- Carries a worm wheel between two bearings and drives a roll through a coupling.
- Datum: the wheel's middle plane; plus is toward the coupling.
- Wheel hub: 80 mm bore, from −45 to +55 mm, with a keyway for a 22 × 14 × 80 mm key. It is pressed on from the plus end and needs a stop.
- Spacers of 70 mm bore and 90 mm outside diameter fill from the hub, and from −55 mm, out to the bearings.
- Bearings: 70 mm bore, from 108.7 to 142 mm on both sides.
- Lip seal for a 65 mm shaft, between 168 and 179 mm.
- Coupling: 63.5 mm bore, 100 mm long, 15.875 mm square key, clear of a cover that ends at 179 mm.
- Load: 865 N m in both directions; the wheel adds 8.0 kN radially and 2.0 kN endways. Jams are possible.
- 50 a year.

The diameters fall toward both ends, so the hub slides freely up to its own seat. A 90 mm collar from −55 to −45 mm stops the hub. The 80 mm seat ends at 53 mm, 2 mm inside the hub, so the spacer bears on the hub and not on the shaft's step. Next come 70 mm journals, a 65 mm seal land and the 63.5 mm extension.

The shaft ends at 300 mm. With a short taper to lead the seal on, the extension keeps full diameter for about 110 mm.

The coupling keyseat is the weak place in torsion. The largest circle left beside it is 54.5 mm across, and 865 N m makes 27 MPa there. Heat-treated 42CrMo4 leaves a wide margin for a jammed roll.

The shaft is turned from bar, the keyseats are milled, and the seats, seal land and extension are ground between centres so that they share one axis.

The model, in build123d:

```python
"""Output shaft."""

from math import radians, sqrt, tan
from build123d import *

INCH = 25.4
BAR_X = 155
HUB_BORE = 80
HUB_L = 100
COLLAR_D, COLLAR_L = 90, 10  # on the shaft: the hub is pressed up to it
HUB_END = (HUB_L + COLLAR_L) / 2
HUB_STOP = HUB_END - HUB_L
PRESS = 0.04
BEARING_FIT = 0.03
KEY_W = 22
KEY_H = 14
KEY_L = 80
KEY_IN_SHAFT = 9
OUT_BEARING = (70, 125, 33.25, 31, 27)
OUT_SEAL = (65, 85, 10)
OUT_END_PLAY = 0.1
SHIM_T = 1
OUT_SPIGOT = 14
OUT_D, OUT_END, OUT_L, OUT_KEY, OUT_KEY_L = 2.5 * INCH, 300, 114, 5 / 8 * INCH, 108
OUT_SHOULDER = BAR_X + SHIM_T - OUT_SPIGOT - OUT_BEARING[2] - OUT_END_PLAY / 2
OUT_TAIL = OUT_SHOULDER + OUT_BEARING[2]
WHEEL_SEAT_END = HUB_END - 2  # inside the hub, so that the spacer bears on the hub alone
LEAD_IN = 2
CENTRE_D = 9  # mouth of the 60 degree centre holes
ON_FLOOR = (Align.CENTER, Align.CENTER, Align.MIN)
CUT = Mode.SUBTRACT


def disc(d, z0, z1, mode=Mode.ADD):
    with Locations((0, 0, min(z0, z1))):
        Cylinder(d / 2, abs(z1 - z0), align=ON_FLOOR, mode=mode)


def taper(d0, d1, z0, z1):
    with Locations((0, 0, z0)):
        Cone(d0 / 2, d1 / 2, z1 - z0, align=ON_FLOOR)


def rims(part, *places):
    """The circular edges at these (diameter, z) places."""
    return [e for e in part.edges().filter_by(GeomType.CIRCLE) for d, z in places
            if abs(e.radius - d / 2) < 0.01 and (e.arc_center - Vector(0, 0, z)).length < 0.01]


def keyseat_floor(d, key):
    return sqrt(d ** 2 - key ** 2) / 2 - key / 2  # ANSI B17.1: half the key deep at the sides


def keyseat(floor, width, length, z):
    with BuildSketch(Plane.YZ.offset(floor)) as slot:
        with Locations((0, z)):
            SlotOverall(length, width, rotation=90)
    return slot.sketch


def centre_holes(z0, z1):
    with Locations(Pos(0, 0, z0), Pos(0, 0, z1) * Rot(180, 0, 0)):
        Cone(CENTRE_D / 2, 0, CENTRE_D / 2 / tan(radians(30)), align=ON_FLOOR, mode=CUT)


journal_d, seat_d, step = OUT_BEARING[0] + BEARING_FIT, HUB_BORE + PRESS, OUT_END - OUT_L
with BuildPart() as shaft:
    disc(seat_d, HUB_STOP, WHEEL_SEAT_END)
    disc(COLLAR_D, -HUB_END, HUB_STOP)
    Cylinder(journal_d / 2, 2 * OUT_TAIL)  # n6 seats of the spacers and the 32214 cones
    disc(OUT_SEAL[0], OUT_TAIL, step)
    disc(OUT_D, step, OUT_END)  # keyed shaft 2 1/2 in, for a 5/8 in square key
    chamfer(rims(shaft, (OUT_D, OUT_END), (journal_d, OUT_TAIL), (journal_d, -OUT_TAIL)), 1.5)
    taper(OUT_SEAL[0], OUT_D, step, step + LEAD_IN)
    chamfer(rims(shaft, (seat_d, WHEEL_SEAT_END)), 1.5)
    centre_holes(-OUT_TAIL, OUT_END)
    extrude(keyseat(keyseat_floor(OUT_D, OUT_KEY), OUT_KEY, 2 * OUT_KEY_L, OUT_END), OUT_KEY, mode=CUT)
    extrude(keyseat(HUB_BORE / 2 - KEY_IN_SHAFT, KEY_W, KEY_L, 0), KEY_H, mode=CUT)

result = shaft.part
```
